The insulator that carries a vacuum gauge's anode at 3.3 kV. Heights are from its sealing underside; vacuum is below, air above.

- Seat: Ø12 up to height 3.5, then a Ø12.2 pocket.
- Underside: rests on a 7 x 2 O-ring. An earthed ring, Ø5 to Ø6.95, ends 0.3 below and shades what lies above it from metal vapour.
- Top: an earthed copper washer, bore Ø8, presses at height 7.
- Anode: Ø1.5 pin, joined leak tight, with a Ø2 waist stopping at 0.5. Its tip, 29.5 below the underside, may lean 0.25 at most.
- Connector: a PTFE tube, Ø6 outside and Ø4.2 inside, reaches down to 4.8; a live contact starts at 12.3.

We want at least 11 mm of surface path in air. Gas can push up with 90 N. Baking is at 150 °C; we need 1,500 a year.

High voltage, baking and a vacuum-tight joint to metal point to alumina. It is pressed and fired, then ground to Ø11.95 x 7 and lapped where it seals. Every recess opens along the axis, so it can be pressed.

From pin to washer, a flat top would give about 3 mm of path. A Ø3.6 post rising 5 mm, in a Ø6.4 moat 2.5 deep, makes it about 12.8, and the PTFE tube fits between post and moat wall. A like moat underneath has its outer wall in the earthed ring's shadow. 2 mm of ceramic remain between the moats.

The bore is Ø1.55 over 8.5 mm, so at nominal size the pin's tip leans 0.05 / 8.5 x 37 = 0.22 at most. But the bore stays as fired and may come out 1% wide, at 1.565; the tip could then lean 0.065 / 8.5 x 37 = 0.28, which is too much. So a jig must hold the tip on the axis during brazing. At the vacuum end the bore widens to Ø1.65 for 3 mm, as room for metallising and braze. The outer edges and the post's ends are chamfered, and the corners at the moats' floors are rounded at 0.3.

The part in FreeCAD (millimetres):

```python
"""Ceramic. With stock, it is the fired blank before grinding."""

import math
import FreeCAD as App
import Part
from FreeCAD import Vector

EDGE = 0.3
SLIP = 0.05  # play of centring seats, off the shaft
SEAT_D = 12
PIN_D = 1.5
CERAMIC_D, CERAMIC_H, CERAMIC_BORE = SEAT_D - SLIP, 7, PIN_D + 0.05  # the bore guides the pin, a jig centres its tip
BRAZE_D, BRAZE_L = PIN_D + 0.15, 3  # room for metallising and braze at the bore's vacuum end
MOAT_D, MOAT_H, POST_D, POST_H, POST_SUNK = 6.4, 2.5, 3.6, 5, 0.5


def boss(d, z0, z1):
    """A cylinder on the axis, between two heights."""
    return Part.makeCylinder(d / 2, z1 - z0, Vector(0, 0, z0))


def rims(shape, *circles):
    """The circular edges at each (diameter, height)."""
    return [edge for edge in shape.Edges if isinstance(edge.Curve, Part.Circle)
            and any(math.dist((2 * edge.Curve.Radius, edge.Curve.Center.z), circle) < 0.001 for circle in circles)]


stock = 0

low, high, top = -stock, CERAMIC_H + stock, CERAMIC_H + POST_H
floors = MOAT_H, CERAMIC_H - MOAT_H
blank_d = CERAMIC_D + 2 * stock
ceramic = boss(blank_d, low, high)
ceramic = ceramic.makeChamfer(EDGE + 2 * stock, rims(ceramic, (blank_d, low), (blank_d, high)))
ceramic = ceramic.cut(boss(MOAT_D, low, floors[0]))
ceramic = ceramic.cut(boss(MOAT_D, floors[1], high))
ceramic = ceramic.fuse(boss(POST_D, POST_SUNK, top)).removeSplitter()
ceramic = ceramic.cut(boss(CERAMIC_BORE, low, top))
ceramic = ceramic.cut(boss(BRAZE_D, low, POST_SUNK + BRAZE_L))
ceramic = ceramic.makeFillet(EDGE, rims(ceramic, *[(d, z) for d in (MOAT_D, POST_D) for z in floors]))
ceramic = ceramic.makeChamfer(EDGE, rims(ceramic, (POST_D, POST_SUNK), (POST_D, top)))

result = ceramic
Part.show(result)
```
